- One of two uprights in the tower of a wafer aligner. It places the sensor wall and carries a removable side panel, through which valve and wiring are reached.
- Datum: x back from the turning axis, y from the centre plane, z up from the deck.
- Deck: M4 clearance holes at x 179 and 243, y 69.5, screwed from below; 3 mm dowels at x 192 and 222, y 69, 3.5 proud.
- Wall: back face at x 168; M3 screws at y 72, z 38, 78 and 103.
- Panel: inner face at y 77; M3 screws at x 175 and 245, z 20 and 118.
- Cover, slid on from behind: inside faces at x 252 and z 125. Its lug rises to z 2.5 outside y 75.1, with an R5 inside corner at x 251.8.
- Valve filter: reaches y 63.
- Load: half of wall, camera, hood and board, 0.85 x 9.81 / 2 = 4.2 N.
- Build rate: 300 a year.

Wall and panel meet at a right angle and both need threads, so the frame is milled from aluminium 6061-T6, 12 thick, and anodised. Bent sheet would be too thin for threads in its edge.

- **Outline:** 83.5 x 124.5, which leaves 0.5 to the cover behind and above. From y 65 to 77 it stays 2 off the valve's filter.
- **Window:** two overlapping rectangles, 70 x 83 and 54 x 112.5. They open most of the side to a hand and leave solid corners for the panel's screws and the M4 feet. The front post is 10 wide, all of it thread for the wall's screws.
- **Dowel holes:** 3.03, so the frame drops onto its dowels and puts the wall in place before it is screwed down.
- **Lower edge:** a 4 x 4 rebate runs along the outside, because the cover's lug would otherwise hit the frame by 1.9. A 5 mm chamfer at the back clears the lug's rounded corner.

The model, in OpenSCAD:

```openscad
// Rear frame.

$fn = 96;
eps = 0.01;

pitch = 0.7;  // M4
drill_point = 118;
run_out = 3;  // pitches drilled past a blind thread
slip = 0.03;  // a dowel's free hole is reamed this much over
housing_h = 24;
deck_end = 163.5;
tongue_end = 251.5;
tongue_t = 8;
tongue_z = housing_h + tongue_t;  // the deck's top, z 0 in the brief; the z values in this list count from 32 below it
small_dowel_d = 3;
small_dowel_l = 8;
tower_w = 160;
wall_t = 4;
wall_gap = 0.5;  // from the deck's step; the dowelled frames place the wall
wall_x = deck_end + wall_gap;
tower_x = wall_x + wall_t;
panel_x = 210;
panel_z = 36;
panel_t = 3;
frame_t = 12;
frame_top_z = 156.5;
frame_r = 5.5;
frame_rebate = 4;
frame_chamfer = 5;
frame_windows = [[[178, 60], [248, 143]], [[183, 37.5], [237, 150]]];  // corners in x and z
frame_foot_xs = [179, 243];
frame_foot_y = 69.5;
frame_thread = 10;
frame_dowel_xs = [192, 222];
frame_dowel_y = 69;
post_y = 72;
wall_screw_zs = [70, 135];
panel_screws = [for (x = [-35, 35], y = [16, 114]) [x, y]];
hood_screw_z = 110;

length = tongue_end - tower_x;
height = frame_top_z - tongue_z;
face_y = tower_w / 2 - panel_t;

// The hole cutters start at z = 0 and run up into the part.
module bored(d, depth) {
    translate([0, 0, -eps])
        cylinder(d = d, h = depth + eps);
}

module drilled(d, depth) {
    rotate_extrude()
        polygon([
            [0, -eps],
            [d / 2, -eps],
            [d / 2, depth],
            [0, depth + d / 2 / tan(drill_point / 2)]
        ]);
}

module tapped(size, depth) {
    drilled(size - pitch, depth + run_out * pitch);
    bored(size, depth);
}

module outline() {
    hull() {
        polygon([
            [0, 0],
            [length - frame_chamfer, 0],
            [length, frame_chamfer],
            [length, height - frame_r],
            [length - frame_r, height],
            [0, height]
        ]);
        translate([length - frame_r, height - frame_r])
            circle(frame_r);
    }
}

module windows() {
    for (w = frame_windows)
        translate(w[0] - [tower_x, tongue_z])
            offset(r = frame_r)
                offset(delta = -frame_r)
                    square(w[1] - w[0]);
}

// Origin: the foot of the edge on the wall, on the face under the panel.
module end_frame() {
    difference() {
        rotate([90, 0, 0])
            linear_extrude(frame_t)
                difference() {
                    outline();
                    windows();
                }

        translate([-eps, -frame_rebate, -eps])
            cube([length + 2 * eps, frame_rebate + eps, frame_rebate + eps]);

        for (p = panel_screws)
            translate([panel_x + p[0] - tower_x, 0, panel_z + p[1] - tongue_z])
                rotate([90, 0, 0])
                    bored(3, frame_t + eps);

        for (z = concat(wall_screw_zs, [hood_screw_z]))
            translate([0, post_y - face_y, z - tongue_z])
                rotate([0, 90, 0])
                    bored(3, frame_t);

        for (x = frame_foot_xs)
            translate([x - tower_x, frame_foot_y - face_y, 0])
                tapped(4, frame_thread);

        for (x = frame_dowel_xs)
            translate([x - tower_x, frame_dowel_y - face_y, 0])
                bored(small_dowel_d + slip, small_dowel_l);
    }
}

end_frame();
```
